A 40 mm servo motor stands shaft down on this plate inside a robot's arm and drives a belt that runs off mainly along x, pulling 93 N at peak about 11 mm below the plate. Measured from the motor's axis, the motor has a 30 mm pilot, 2.5 mm high, and two M4 screws at (16.3, 16.3) and (−16.3, −16.3); three posts with M4 threads carry the plate at (−35, −4), (8, 28) and (34, −8), and it must slide 2 mm either way along x to tension the belt. Two taller posts stand close by, 10 mm thick at (−45, 8) and 11.3 mm at (−30, −25). The space is dry, and 1,200 plates are built a year.

Tensioning means sliding, so the three holes are slots, 4.5 mm wide with 4 mm between their end centres, all along x. A flat plate does the rest: laser cut from S235, then drilled and tapped for the motor, tumbled and zinc plated.

It is 4 mm thick. That gives the motor's M4 screws 4 mm of thread in steel, so no nuts are needed beneath, and it takes up the 2.5 mm pilot in a 30.3 mm hole.

The outline is an eight-sided figure drawn round the slots and kept clear of the two tall posts. With the plate pushed fully back, about 1 mm remains to the post at (−45, 8) and 0.7 mm to the other. The corners are rounded to 5 mm.

The part in build123d (millimetres):

```python
"""Roll motor plate."""

import math
from collections import namedtuple
from build123d import *

Holes = namedtuple("Holes", "at up d depth thread head through", defaults=(0, None, True))
Motor = namedtuple("Motor", "side length encoder flange pilot circle screw shaft reach shoulder key")
TOP = (0, 0, 1)
PITCH = {3: 0.5, 4: 0.7, 5: 0.8, 6: 1, 8: 1.25, 32: 1.5}
CLEAR = {3: 3.4, 4: 4.5, 5: 5.5, 6: 6.6, 8: 9}


def circle(d, count, first=0, centre=(0, 0)):
    turns = [math.radians(first + 360 * k / count) for k in range(count)]
    return [(centre[0] + d / 2 * math.cos(t), centre[1] + d / 2 * math.sin(t)) for t in turns]


def on(z, spots):
    return [(x, y, z) for x, y in spots]


def tapped(at, up, size, wall):
    return Holes(at, up, size, wall, wall)


REAM_STOCK = 0.2
REAM_ROOM = 2
PULLEY_KEY = (3, 14)
LIFT_MOTOR = Motor(40, 62, 20, 4, 30, 46, 4, 8, 40, 5, PULLEY_KEY)  # another motor in the arm, with the same 40 mm servo flange
MOTOR_BRAKE = 32  # the roll motor, which stands on this plate, is longer by its built-in brake
ROLL_MOTOR = LIFT_MOTOR._replace(length=LIFT_MOTOR.length + MOTOR_BRAKE, reach=25, shoulder=3)
PLATE_T, SLOT_TRAVEL = 4, 4
ROLL_SLOTS = [(-35, -4), (8, 28), (34, -8)]


def slope(degrees):
    return math.tan(math.radians(degrees))


def lathe(profile, at=(0, 0), mode=Mode.ADD):
    """Revolves an outline of (diameter, z) about an upright axis."""
    with BuildSketch(Plane.XZ.offset(-at[1]), mode=Mode.PRIVATE) as half:
        Polygon(*[(at[0] + d / 2, z) for d, z in profile], align=None)
    revolve(half.sketch, Axis((*at, 0), (0, 0, 1)), mode=mode)


def mouths(holes, lift=0.0):
    """Where the screws of a set of holes bear: on its counterbores, or lift above its mouths."""
    sunk = holes.head[1] if holes.head else 0
    return [Location(Plane(Vector(p) + Vector(holes.up) * (lift - sunk), z_dir=holes.up)) for p in holes.at]


def drill(*sets):
    """Cuts sets of holes; a blind thread or dowel hole ends in the drill that came before it, and that drill's point."""
    for holes in sets:
        core = holes.d - (PITCH[holes.d] if holes.thread else REAM_STOCK)
        tip = core / 2 * slope(20)
        profile = [(holes.head[0], 3), (holes.head[0], -holes.head[1]), (holes.d, -holes.head[1])] if holes.head else [(holes.d, 0)]
        if holes.through:
            profile += [(holes.d, -holes.depth), (0, -holes.depth)]
        else:
            full, drilled = (holes.thread, holes.depth) if holes.thread else (holes.depth, holes.depth + REAM_ROOM - tip)
            profile += [(holes.d, -full), (core, -full), (core, -drilled), (0, -drilled - tip)]
        with BuildPart(mode=Mode.PRIVATE) as tool:
            lathe([(0, profile[0][1]), *profile])
        with Locations(*mouths(holes._replace(head=None))):
            add(tool.part, mode=Mode.SUBTRACT)


def slots(spots, size=4):
    with Locations(*spots):
        SlotCenterToCenter(SLOT_TRAVEL, CLEAR[size], mode=Mode.SUBTRACT)


def pierce(d, spots):
    with Locations(*spots):
        Circle(d / 2, mode=Mode.SUBTRACT)


def flat_piece(outline, thickness, *sets):
    with BuildPart() as piece:
        extrude(outline, thickness)
        drill(*sets)
    return piece.part


def motor_screws(motor):
    return circle(motor.circle, 4 if motor.side > 40 else 2, 45)


def motor_plate_outline(corners, spots):
    with BuildSketch(mode=Mode.PRIVATE) as outline:
        Polygon(*corners, align=None)
        fillet(outline.vertices(), 5)
        pierce(ROLL_MOTOR.pilot + 0.3, [(0, 0)])
        slots(spots)
    return outline.sketch


MOTOR_THREADS = tapped(on(PLATE_T, motor_screws(LIFT_MOTOR)), TOP, 4, PLATE_T)


def roll_plate_outline():
    return motor_plate_outline([(43, -15), (43, -2), (18, 34), (-3, 34), (-43, 0), (-43, -10), (-20, -22), (20, -22)], ROLL_SLOTS)


result = flat_piece(roll_plate_outline(), PLATE_T, MOTOR_THREADS)
```
